- Closes the handle of a car charging connector from below, against rain and drops of 1 m.
- Datum: centre of the handle's front face, sizes in mm. The axis runs back 77, then bends down 25° for 81.5 more; the seam with the upper half follows it.
- Upper half: 2.8 thick at the seam, with a rebate 2 deep that starts 1.35 inside its outer surface. Half widths to match: 34.5 at the front, 24 about 95 back along the axis, 18.5 at the tail.
- Its screw bosses end at the seam, 22 back at ±24 and 110 back at ±14. Screws 2.9 x 9.5, heads 5.5 across, from beneath.
- Nose: spigot 48 across, O-ring 45 x 2 on a seat 6.3 to 9 back, then a 56 wide flange. A key on each side of the spigot stops it from turning: 3 high, centred on the axis, from the front face to 2.5 back, 55 over both. A cable pull of 200 N draws the handle back against that flange.
- A cable clamp 133 back reaches 17 below the axis.
- Boot at the tail, neck 32 across.
- Yearly need: 20,000.

This half is a lid, so its work is at the edge. A tongue 1.3 mm thick and 1.7 mm high stands up into the upper half's rebate, with 0.15 mm beside it and 0.3 mm above for sealant. Water would have to pass a step, not a straight gap. The tongue only starts 10.3 mm back, just behind the O-ring. Ahead of it the halves meet flat, so there the sealant must cover the whole edge and the rib's ends.

I mould it in the tough PC V0 with 2.8 mm walls, parted along the bent seam.

The belly is up to 35 mm deep, much more than a 9.5 mm screw can span. Four hollow pillars therefore rise from the outside to the seam. Each screw's head sits on a floor 3 mm below it, and 6.5 mm of thread reaches the upper boss. The 6 mm wells also hide the heads from the hand. They let rain reach the screws, though, so the pillars' tops need sealant too, or water creeps past the threads into the handle.

At the front, a wall and a rib complete the rings round the nose's spigot. The rib closes on the lower half of the O-ring and shares the cable's pull on the flange.

The part in CadQuery (millimetres):

```python
"""Lower handle. The origin is the centre of the handle's front face; y points down and z forward."""

import math
import cadquery as cq

BEND, HEAD, GRIP, BEND_R, HANDLE_WALL = 25, 77, 81.5, 120, 2.8
TAIL = cq.Location((0, 0, -HEAD), (1, 0, 0), BEND) * cq.Location((0, 0, -GRIP))
ROWS = [(34.5, 34.5, 32.5, 11.5, 28.5, 4.2), (35, 35, 33, 12, 30, 3.8), (34.5, 34, 33, 13, 32, 3.4), (31.5, 30, 30.5, 16, 33.5, 3.2),
        (27, 26, 26, 20.5, 33.5, 3), (24.5, 24.5, 21, 24, 31.5, 2.6), (24, 24.5, 16.5, 23.5, 28, 2.3), (25, 25, 14.5, 21.5, 26, 2.2),
        (24.5, 24.5, 14.5, 20, 24.5, 2.2), (22, 22, 14, 17, 22, 2.2), (18.5, 18.5, 13, 13, 18.5, 2.3)]
SPIGOT_D = 48
SPIGOT_L = 9
SEAL_L = 2.7
RIB = 2.5
BOOT_NECK = 32
HANDLE_SCREWS = [(s * x, z) for s in (1, -1) for x, z in ((24, -22), (14, -110))]


def rear(x, y, z):
    return cq.Plane((x, y, z), (-1, 0, 0), (0, 1, 0)).location


def pegs(places, d, length, draft):
    """Round bosses or cored holes, d across where they start; a negative draft widens them."""
    if draft:
        peg = cq.Solid.makeCone(d / 2, d / 2 - length * math.tan(math.radians(draft)), length)
    else:
        peg = cq.Solid.makeCylinder(d / 2, length)
    return cq.Workplane(obj=cq.Compound.makeCompound([peg.moved(place) for place in places]))


def spine(past=0):
    bend = math.radians(BEND)
    reach = BEND_R * math.tan(bend / 2)
    _, y, z = (TAIL * cq.Location((0, 0, -past))).toTuple()[0]
    return (
        cq.Workplane("YZ")
        .moveTo(0, past)
        .lineTo(0, -HEAD + reach)
        .tangentArcPoint((reach * math.sin(bend), -HEAD - reach * math.cos(bend)), relative=False)
        .lineTo(y, z)
    )


def spine_y(z):
    return max(0, (-HEAD - z) * math.tan(math.radians(BEND)))


def handle_body(inset=0):
    """The handle's outer form, or with inset the room in it, which runs out at both ends."""
    rows = [[3 * a - 3 * b + c for a, b, c in zip(*ROWS[:3])], *ROWS, [a - 3 * b + 3 * c for a, b, c in zip(*ROWS[-3:])]]
    between = [[(9 * (b + c) - a - d) / 16 for a, b, c, d in zip(*rows[k:k + 4])] for k in range(len(ROWS) - 1)]
    rows = [row for pair in zip(ROWS, between) for row in pair] + ROWS[-1:]
    path, steps = spine().wire().val(), len(rows) - 1
    sections = []
    for k, (half, belly, across, up, crown, full) in enumerate(rows):
        shrink = 1 - inset / math.hypot(across, up)
        half, belly, across, up, crown = half - inset, belly - inset, min(across * shrink, half - inset - 0.9), up * shrink, crown - inset
        along = path.tangentAt(k / steps)
        lean = along.y / along.z * (rows[min(k + 1, steps)][0] - rows[k - 1][0]) * steps / path.Length() / 2  # keeps the widest line on the seam
        flank = [(math.sqrt(half**2 - (half**2 - across**2) * t**2) - lean * up * t * (1 - t**2), -up * t) for t in (1, 2 / 3, 1 / 3)]
        flank += [(half * c + lean * belly * s * c**2, belly * s) for c, s in [(math.cos(t * math.pi / 10), math.sin(t * math.pi / 10)) for t in range(5)]]
        top = [(across * t / 5, -up - (crown - up) * (1 - abs(t / 5) ** full)) for t in range(-5, 6)]
        under = [*flank, (0, belly), *[(-x, y) for x, y in flank[::-1]]]
        past = 0.1 * inset * ((k == 0) - (k == steps))
        section = (
            cq.Workplane(cq.Plane(path.positionAt(k / steps) - along * past, (1, 0, 0), along * -1))
            .spline(top, parameters=list(range(len(top))))
            .spline(under, parameters=list(range(len(under))))
            .wire()
        )
        sections.append(section.val())
    return cq.Workplane(obj=cq.Solid.makeLoft(sections))


def upper_side(lift=0):
    """All that lies over the handle's seam."""
    return spine(60).hLineTo(-100).vLineTo(60).close().extrude(100, both=True).translate((0, -lift, 0))


def nose_ribs(side):
    """The shoulder wall and the rib that closes on the O-ring, in the shell on that side"""
    wall = (
        cq.Workplane("YZ")
        .polyline([(0, 1), (0, -RIB + 0.3), (side * 40, -RIB - 0.1), (side * 40, 1)])
        .close()
        .extrude(40, both=True)
    )
    rib = (
        cq.Workplane("YZ", origin=(0, 0, SEAL_L / 2 - SPIGOT_L))
        .polyline([(0, 1), (0, -1), (side * 40, -1.4), (side * 40, 1.4)])
        .close()
        .extrude(40, both=True)
    )
    return (
        wall.union(rib)
        .cut(cq.Workplane().circle(SPIGOT_D / 2 + 0.1).extrude(15, both=True))
        .cut(cq.Workplane().box(SPIGOT_D + 7.4, 3.2, 2 * RIB + 1))
    )


def handle_ends():
    """Draft on the shoulder, and a round seat for the boot."""
    return (
        cq.Workplane("YZ")
        .polyline([(0, -0.1), (50, -0.7), (50, 1), (-50, 1), (-50, -0.7)])
        .close()
        .extrude(50, both=True)
        .union(pegs([TAIL * cq.Location((0, 0, -1))], BOOT_NECK, 3, 0))
    )


screws = [rear(x, spine_y(z), z) for x, z in HANDLE_SCREWS]

room = handle_body(HANDLE_WALL).cut(nose_ribs(1)).cut(pegs(screws, 9, 40, -0.5))

tongue_top = -SPIGOT_L - 1.3
tongue_end = TAIL.toTuple()[0][2] + 1.5
tongue = (
    handle_body(HANDLE_WALL / 2 + 0.1)
    .cut(upper_side(1.7))
    .intersect(upper_side(-1))
    .intersect(cq.Workplane(origin=(0, 0, tongue_end)).rect(200, 200).extrude(tongue_top - tongue_end))
    .cut(pegs([rear(x, spine_y(z) - 6, z) for x, z in HANDLE_SCREWS], 10, 12, 0))
)

result = (
    handle_body()
    .cut(upper_side())
    .union(tongue)
    .union(pegs(screws, 9.6, 4, 0))
    .cut(room)
    .cut(handle_ends())
    .cut(pegs([rear(x, spine_y(z) + 3, z) for x, z in HANDLE_SCREWS], 6, 40, -0.5))
    .cut(pegs(screws, 3.2, 3, 0))
)
```
